On two carriages of a tube laser cutter an arm reaches out behind the deck and pulls the moving end of a cable carrier; 80 are needed a year. From the deck's rear edge, the carrier's 100 x 60 mm end block hangs under the arm with its centre 125 mm out on one carriage and 200 mm out on the other, and a third carrier passes with its near side 245 mm out. The arm is fixed to the deck's underside, and the carrier pulls with about 300 N along the travel and 200 N downward.

Both carriages can use one arm if it is long enough for the farther lane. That lane's block ends 230 mm from the deck, so the arm ends there too, 15 mm short of the passing carrier. With 30 mm of lap under the deck for the weld it is 260 mm long.

I saw it from 100 x 10 mm S235 flat bar, as wide as the end block, and paint it after welding. Downward, 200 N at 200 mm gives 40 N m, or 24 MPa on the flat section. Along the travel, where the pull reverses at every stroke, the bar stands on edge to the load: 60 N m gives under 4 MPa. It needs no holes and no gusset.

The part in OpenSCAD (millimetres):

```openscad
// Tow arm. Y runs outward from its inner end, 30 inside the deck's rear edge; its top, z = 0, lies against the deck's underside.
// DECK_Y and LANE_Y are the places of that edge and of the carrier's centre, from the tube axis.

$fn = 96;

DECK_Y = 505;
TOW_W = 100;
TOW_T = 10;
TOW_LAP = 30;
LANE_Y = 705;
CARRIER_D = 60;

// Takes the moving end of a cable carrier, and ends with that axis' lane.
module tow_arm() {
    translate([-TOW_W / 2, 0, -TOW_T])
        cube([TOW_W, LANE_Y + CARRIER_D / 2 - DECK_Y + TOW_LAP, TOW_T]);
}

tow_arm();
```
